- Removable holder that carries a flooded motor and its propeller in the middle of a thruster tunnel. Four per underwater vehicle, 80 a year.
- Datum: motor axis; z = 0 on the front face of the motor's flange, positive toward the propeller.
- Tunnel bore 86.6 mm, with a shoulder of 82 to 82.6 mm bore at z = 26. A grille closes the other end: its rim, 80.6 mm in bore, stands at z = -18.5. In the tightest tunnels its bars slope from the rim, on the side away from the keyway, to z = -38 on the axis.
- Keyway 14.6 mm wide, 49 mm from the axis, open from the grille to z = 0.3. The holder must go in only one way round.
- Motor flange: 36 mm across, 6 mm thick, two M3 threads in its back at 13 mm radius. A shaft collar, 10 mm across, ends at z = -13.2 and the shaft at -14.
- The 5 mm lead leaves sideways at z = 3, on the keyway's side. An 8 mm slot through the tunnel's wall, in line with the keyway, runs from the grille's end to z = 7 and lets it out.
- Propeller: 76 mm across, hub 41 mm, from z = 8.
- Thrust 35 N both ways, torque 0.6 N·m; sea water.

A motor in mid-stream needs a ring, arms and a streamlined body. Printing in PA12 powder makes them as one piece, with no joints to shake loose.

The ring is 86 mm outside and 79 mm inside, so the propeller's tips clear by 1.5 mm. At 44 mm long it fills the space between shoulder and grille with 0.5 mm to spare. A key of 14 mm width stands on the grille's end only, so the liner cannot go in reversed or turned.

Four arms, 3.5 mm thick, widen toward the centre, where thrust and torque enter. They carry a cone of 41 mm diameter, equal to the propeller's hub. The motor's flange sits in a 36.4 mm recess, and two M3 screws reach it from the cone's side through 6.5 mm of nylon. A pocket behind clears collar and shaft.

A slot, 5.6 mm wide, runs down the ring from the propeller's end, so the motor goes in with its lead attached.

The part in FreeCAD (millimetres):

```python
"""Tunnel liner."""

import FreeCAD as App
import Part
from FreeCAD import Vector

LINER_R, LINER_BORE_R, LINER_L, LINER_MID = 43, 39.5, 44, 4
KEY_W, KEY_R, KEY_L = 14, 48.7, 18  # at the cone's end only, so a liner goes in one way; its lead goes down the keyway ahead of it
PLAY = 0.3  # between printed pieces
BASE_R = 18
BASE_T = 6
BASE_SCREW_AT = 13
SHAFT_END = -14
LEAD_Z = 3
WET_CABLE = 5
BASE_SCREW_SEAT, SKIRT_TO = -12.5, 7
HUB_FROM = 8
HUB_R = 20.5
CLEAR = {3: 3.4, 3.5: 4, 4: 4.5, 4.2: 4.7, 5: 5.5, 6: 6.6}

ORIGIN, X_AXIS, Z_AXIS = Vector(0, 0, 0), Vector(1, 0, 0), Vector(0, 0, 1)


def slot(x, z, length, width):
    """Outline of an upright slot across the x axis, centred at height z."""
    w, h = width / 2, (length - width) / 2
    a, b = Vector(x, -w, z - h), Vector(x, w, z - h)
    c, d = Vector(x, w, z + h), Vector(x, -w, z + h)
    return Part.Wire([
        Part.Arc(a, Vector(x, 0, z - h - w), b).toShape(),
        Part.LineSegment(b, c).toShape(),
        Part.Arc(c, Vector(x, 0, z + h + w), d).toShape(),
        Part.LineSegment(d, a).toShape(),
    ])


def turned(profile):
    """A solid about z from (radius, z) corners."""
    points = [Vector(r, 0, z) for r, z in profile]
    return Part.Face(Part.makePolygon(points + points[:1])).revolve(ORIGIN, Z_AXIS, 360)


def screw_hole(d, depth, head_d, reach=30):
    """Clearance hole under a head that seats at z = 0, and the room over it."""
    return turned([(0, reach), (head_d / 2, reach), (head_d / 2, 0), (CLEAR[d] / 2, 0), (CLEAR[d] / 2, -depth), (0, -depth)])


def cone(r, tip, shoulder, end):
    """A streamlined cone from its tip to full radius at the shoulder, and on straight to its end."""
    start, rim = Vector(0, 0, tip), Vector(r, 0, shoulder)
    reach = (rim - start).Length / 3
    side = 1 if shoulder > tip else -1
    curve = Part.BezierCurve()
    curve.setPoles([start, start + Vector(0.7 * reach, 0, 0), rim - Vector(0, 0, 1.3 * reach * side), rim])
    straight = Part.makePolygon([rim, Vector(r, 0, end), Vector(0, 0, end), start])
    profile = Part.Wire([curve.toShape()] + straight.Edges)
    return Part.Face(profile).revolve(ORIGIN, Z_AXIS, 360)


def motor_seat():
    """In a cone: pilot for the base, room for the collar, a slot for the lead, and the two screws."""
    seat = turned([(0, SHAFT_END - 2), (7.5, SHAFT_END - 2), (7.5, -BASE_T), (BASE_R + 0.2, -BASE_T), (BASE_R + 0.2, SKIRT_TO - 0.6),
                   (BASE_R + 0.8, SKIRT_TO), (BASE_R + 0.8, HUB_FROM), (0, HUB_FROM)])
    lead = Part.makeBox(30, 8, HUB_FROM + PLAY, Vector(-30, -4, -PLAY))
    screw = screw_hole(3, 8, 6.4, 70).rotated(ORIGIN, X_AXIS, 180)
    screws = [screw.translated(Vector(0, y, BASE_SCREW_SEAT)) for y in (-BASE_SCREW_AT, BASE_SCREW_AT)]
    return seat.multiFuse([lead] + screws).removeSplitter()


def arms(inner, outer, thick, turn):
    """Four swept arms of a rounded section."""
    sections = [slot(r, -0.5 - chord / 2, chord, thick) for r, chord in ((inner, 18), (outer + 1, 11))]
    arm = Part.makeLoft(sections, True, True)
    arm = arm.common(Part.makeCylinder(outer, 60, Vector(0, 0, -30)))
    return [arm.rotated(ORIGIN, Z_AXIS, turn + 90 * k) for k in range(4)]


bottom, top = LINER_MID - LINER_L / 2, LINER_MID + LINER_L / 2

liner = Part.makeCylinder(LINER_R, LINER_L, Vector(0, 0, bottom))
key = Part.makeBox(KEY_R, KEY_W, KEY_L, Vector(-KEY_R, -KEY_W / 2, bottom))
liner = liner.fuse(key).removeSplitter()
end_edges = [e for e in liner.Edges if min(abs(e.CenterOfMass.z - bottom), abs(e.CenterOfMass.z - top)) < 0.01]
liner = liner.makeChamfer(0.6, end_edges)
liner = liner.cut(Part.makeCylinder(LINER_BORE_R, LINER_L + 2, Vector(0, 0, bottom - 1)))
liner = liner.multiFuse(arms(14, LINER_BORE_R + 1, 3.5, 45) + [cone(HUB_R, -32, -10, SKIRT_TO)]).removeSplitter()
liner = liner.cut(motor_seat())
# the lead slides down it as the motor goes in
lead_slot = Part.Face(slot(-LINER_BORE_R + 2, LEAD_Z + LINER_L / 2, LINER_L + WET_CABLE + 0.6, WET_CABLE + 0.6))
liner = liner.cut(lead_slot.extrude(Vector(-12, 0, 0))).removeSplitter()

result = liner
Part.show(result)
```
